Inside the cable duct of a motion platform, motor power must be screened from encoder and switch signals. The duct has two straight runs, and this part serves both, so 60 are needed a year. Take x along the duct from the base's centre, y across it from its middle line, and z up from the tray's floor. M5 screws on the middle line already hold the tray, at x = -350 and -165 in one run and at x = 120 and 305 in the other; their washers are 10 mm across. Power cables reach y = -8.5 mm, and signal cables start at y = 4. The stacked cables reach z = 40, and the cover is at z = 52. Branches join between x = -7 and 89, where the cables must be free to cross. A cable clamp ends at x = -385, and the signal cables turn off at x = 424. The part must be earthed through the tray's screws.

Both runs have screws 185 mm apart, so one angle fits both. It is 325 mm long with holes 25 and 210 mm from one end. It then covers x = -375 to -50 and 95 to 420, clear of the clamp, the junction and the signals' turn.

The wall stands at y = -8, just beside the power cables, and is 44 mm high. That is 4 mm above the top cable and 8 mm under the cover. The foot is 16 mm wide, with its 5.5 mm holes in the middle, and slips under the tray's own screws. It needs no fixings of its own.

Galvanised sheet of 1.52 mm is laser cut and bent once. Zinc protects it without paint, so the screws make contact with metal and earth the wall.

The model, in CadQuery:

```python
"""Main divider."""

import cadquery as cq

SHEET, BEND_R = 1.52, 1.52
DIVIDER_Y, DIVIDER_FOOT, DIVIDER_H = -8, 16, 44  # a steel wall between power and signals
MAIN_DIVIDER = (325, (25, 210))
METRIC = {4: (0.7, 3.3, 4.5, 8, 4.5), 5: (0.8, 4.2, 5.5, 10, 5.5), 6: (1, 5, 6.6, 11, 6.5), 8: (1.25, 6.8, 9, 14, 8.5), 10: (1.5, 8.5, 11, 18, 10.5), 16: (2, 14, 17.5, 26, 16.5)}


def divider(length, screws):
    """An angle that stands on a tray's floor, under the tray's screws. Here x starts at the angle's own end, which lies at x = -375 or 95 in the duct."""
    bend = BEND_R + SHEET
    return (
        cq.Workplane("YZ", origin=(0, DIVIDER_Y, 0))
        .moveTo(DIVIDER_FOOT, 0)
        .lineTo(bend, 0)
        .tangentArcPoint((0, bend), relative=False)
        .lineTo(0, DIVIDER_H)
        .lineTo(SHEET, DIVIDER_H)
        .lineTo(SHEET, bend)
        .tangentArcPoint((bend, SHEET), relative=False)
        .lineTo(DIVIDER_FOOT, SHEET)
        .close()
        .extrude(length)
        .copyWorkplane(cq.Workplane("XY", origin=(0, 0, SHEET)))
        .pushPoints([(x, 0) for x in screws])
        .hole(METRIC[5][2])
    )


result = divider(*MAIN_DIVIDER)
```
